- Locates the foot of a removable battery pack, so that the electrical plug under it carries no side load.
- Datum: top of the base plate, at the middle of the pack.
- Pack: 90 × 96 mm, 200 high, 2.4 kg, with 3 mm rounded lower edges. A fork holds its top.
- Plug: a block 52 × 20 × 4 mm, centred 20 mm off the middle along the 96 mm side. Its contacts rise to 16 mm above the surface it stands on. Its leads go down through the middle.
- Base plate: M4 threads 20 mm either side of the plug's centre, along the pack's 90 mm side, and a 20 mm hole between.
- The pack comes in sideways and can be lifted 30 mm at most.
- Load: 24 N of weight, 16 N sideways in a hard stop.
- 400 a year.

The plug is safe only if the pack is already guided when the contacts meet. That sets the height: the walls rise 18 mm above the tray's floor, 2 mm more than the contacts. The whole tray is 20 mm high, so the pack still passes over it within the 30 mm of lift.

I cut it from 2 mm mild steel and fold up four walls, then tumble and zinc it. The loads are small. The corners are left open, so each wall folds freely and nothing needs welding.

Inside it measures 91 × 97 mm, 0.5 mm of play on each side of the pack. The 2 mm inside bends stay clear of the pack's rounded lower edges.

The floor has a 20 mm hole for the leads and two 4.5 mm holes over the base plate's threads. The plug's own two screws pass through them, so they hold the tray as well.

The model, in OpenSCAD:

```openscad
// Pack tray.
// Its walls place the pack, so that the socket carries no load.

$fn = 96;

SHEET = 2;
PACK = [90, 96, 200];
TRAY_H = 20;
PACK_PLAY = 0.5;
SOCKET_OFF = 20;
SOCKET_SPAN = 40;
SOCKET_WAY = 20;
SIDES = [-1, 1];

eps = 0.01;

// Middle of the walls
x = PACK[0] / 2 + PACK_PLAY + SHEET / 2;
y = PACK[1] / 2 + PACK_PLAY + SHEET / 2;

// A block standing on the x axis, with its two lower corners rounded.
module rounded(half, height, radius) {
    hull() {
        for (s = SIDES)
            translate([s * (half - radius), radius])
                circle(r = radius);
        translate([-half, radius])
            square([2 * half, height - radius]);
    }
}

// The section of a folded sheet, half wide to the middle of its walls.
module trough(half) {
    difference() {
        rounded(half + SHEET / 2, TRAY_H, 2 * SHEET);
        translate([0, SHEET])
            rounded(half - SHEET / 2, TRAY_H - SHEET + eps, SHEET);
    }
}

module pack_tray() {
    difference() {
        union() {
            rotate([90, 0, 0])
                linear_extrude(height = 2 * (y - 5), center = true)
                    trough(x);
            rotate([90, 0, 90])
                linear_extrude(height = 2 * (x - 5), center = true)
                    trough(y);
        }
        translate([0, SOCKET_OFF, -eps]) {
            cylinder(h = SHEET + 2 * eps, d = SOCKET_WAY);
            for (s = SIDES)
                translate([s * SOCKET_SPAN / 2, 0, 0])
                    cylinder(h = SHEET + 2 * eps, r = 2.25);
        }
    }
}

pack_tray();
```
